A small indoor robot carries its two wheel axles in four bearing blocks, and this part supports the blocks above a flat sheet-metal pan and also keeps the battery from sliding forward. Measured from the pan's surface under the middle of the axle line, the wheel axis is 23 mm up and each block's bore is 8 mm above its foot; the feet are 15 mm wide and 54 mm long fore and aft, centred 17.5 and 78.5 mm to each side, with M4 bolts 18 mm ahead of and behind the axis that run on through the pan. The pan is 178 mm wide inside with 1.2 mm bend radii, a 34 mm deep battery stands against a wall 63.8 mm behind the axis, a servo's case comes to 35.5 mm ahead of it, each inner block presses down with up to 20 N while the outer ones pull up on their bolts, and one part is needed a year.

The block height fixes the thickness: 23 − 8 = 15 mm. One piece under all four feet keeps them level with each other, and its rear face holds the battery.

Pine is enough. A 54 × 15 mm foot spreads 20 N to about 0.03 MPa. The M4 bolts can press much harder than that, so they are tightened only until the feet sit firmly. It is sawn from a planed batten, so the faces that set the axle height need no further work, and the eight 4.5 mm bolt holes are drilled in a jig.

The length is 174 mm, which leaves 2 mm at each end and clears the pan's bends. The front edge, 30 mm ahead of the axis, supports the whole foot and stays 5.5 mm from the servo. The rear edge is at 29.5 mm, so the battery has 34.3 mm of room. The grain runs along the length; the 59.5 mm width can swell in damp air, so the battery's fit should be checked after the wood has settled indoors.

The part in CadQuery (millimetres):

```python
"""Wooden spacer."""

import cadquery as cq

SIDES = (-1, 1)  # right, left
FREE_M4 = 4.5
BLOCK_XS, BLOCK_BOLT_Y = (17.5, 78.5), 18  # two pillow blocks an axle
SPACER_L, SPACER_FRONT, SPACER_REAR, SPACER_T = 174, -30, 29.5, 15  # pins the battery
BLOCK_BOLTS = [(s * x, y) for x in BLOCK_XS for s in SIDES for y in (-BLOCK_BOLT_Y, BLOCK_BOLT_Y)]

spacer = (
    cq.Workplane("XY")
    .moveTo(0, (SPACER_FRONT + SPACER_REAR) / 2)
    .rect(SPACER_L, SPACER_REAR - SPACER_FRONT)
    .extrude(SPACER_T)
    .faces(">Z")
    .workplane(origin=(0, 0, SPACER_T))
    .pushPoints(BLOCK_BOLTS)
    .hole(FREE_M4)
)

result = spacer
```
